Each propeller of a toy quadcopter is driven through a gear on its shaft, 480,000 of them a year, and the gear also passes the propeller's lift into the bearing above. From the top of the shaft's 3.2 mm head as z = 0, the shaft has a 2.06 mm knurl up to z = 3.4; the bearing's flange, 5.2 mm wide, faces down at z = 4.5 and needs about 0.5 mm of float; an 11-tooth nylon pinion of module 0.3, 20 degrees, with a profile shift of +0.3, stands 11.25 mm away from z = 1.5 to 5.5. A guard leaves a radius of 11.1 mm. The gear takes 12 mN m and 0.65 N of lift at 5,900 rpm, with no grease.

Centres of 11.25 mm make 75 teeth in all, so this gear has 64, shifted by -0.3 to suit the pinion. Its tip radius of 9.8 mm clears the guard by 1.3.

Acetal runs dry against nylon and against the bronze flange. The boss, 4.6 mm wide and 4 mm high, is the thrust face and leaves 0.5 mm of float. The teeth lie from z = 1.7 to 3.7, so they stay on the pinion when lift raises the gear.

The tooth load is only 12 / 9.6 = 1.25 N, so a 2 mm face is enough. The web is 1 mm thick with six 4 mm holes, which save 0.1 g a gear.

The 2.0 mm bore presses onto the knurl, and a chamfer leads it on. Injection moulding forms teeth and bore in the same mould half, so they run true to each other.

The model, in build123d:

```python
"""Main gear."""

from math import acos, cos, pi, radians, sin, tan
from build123d import *

UP = (Align.CENTER, Align.CENTER, Align.MIN)
MODULE = 0.3
GEAR_TEETH = 64
SHIFT = 0.3
PRESSURE_ANGLE = 20
GEAR_THINNING = 0.055
DEDENDUM = 1.4
SHAFT_D = 2
GEAR_WIDE, GEAR_WEB, GEAR_RIM_R, GEAR_BOSS_D, GEAR_BOSS, GEAR_RIM_TOP = 2, 1, 8, 4.6, 4, 3.7
GEAR_HOLES, GEAR_HOLE_D, GEAR_HOLE_R = 6, 4, 5.4


def mouth(d, size=0.3):
    """The chamfer at the mouth of a hole that runs from z = 0 upward."""
    return Solid.make_cone(d / 2 + size, d / 2 - 0.1, size + 0.1)


def gear_outline(teeth, shift, thinning):
    """Involute teeth, one of them on +x, thinned for backlash."""
    angle, pitch = radians(PRESSURE_ANGLE), MODULE * teeth / 2
    base, tip, root = pitch * cos(angle), pitch + MODULE * (1 + shift), pitch - MODULE * (DEDENDUM - shift)
    involute = lambda a: tan(a) - a
    half = lambda r: (pi / 2 + 2 * shift * tan(angle) - thinning / MODULE) / teeth + involute(angle) - involute(acos(min(1, base / r)))
    at = lambda r, tooth, side: (r * cos(2 * pi * tooth / teeth + side * half(r)), r * sin(2 * pi * tooth / teeth + side * half(r)))
    start, edges = max(base, root), []
    for tooth in range(teeth):
        for side in (-1, 1):
            edges.append(Edge.make_three_point_arc(*[at(r, tooth, side) for r in (start, (start + tip) / 2, tip)]))
            if root < base:
                edges.append(Edge.make_line(at(root, tooth, side), at(base, tooth, side)))
        edges += [Edge.make_line(at(tip, tooth, -1), at(tip, tooth, 1)), Edge.make_line(at(root, tooth, 1), at(root, tooth + 1, -1))]
    return Face(Wire(edges))


with BuildPart() as gear:
    extrude(Pos(Z=GEAR_RIM_TOP - GEAR_WIDE) * gear_outline(GEAR_TEETH, -SHIFT, GEAR_THINNING), GEAR_WIDE, dir=(0, 0, 1))
    recess = (GEAR_WIDE - GEAR_WEB) / 2
    with Locations((0, 0, GEAR_RIM_TOP - GEAR_WIDE), Location((0, 0, GEAR_RIM_TOP), (180, 0, 0))):
        Cone(GEAR_RIM_R + 0.1, GEAR_RIM_R, recess, align=UP, mode=Mode.SUBTRACT)
    Cylinder(GEAR_BOSS_D / 2, GEAR_BOSS, align=UP)
    with PolarLocations(GEAR_HOLE_R, GEAR_HOLES):
        Hole(GEAR_HOLE_D / 2)
    Hole(SHAFT_D / 2)
    add(mouth(SHAFT_D), mode=Mode.SUBTRACT)

result = gear.part
```
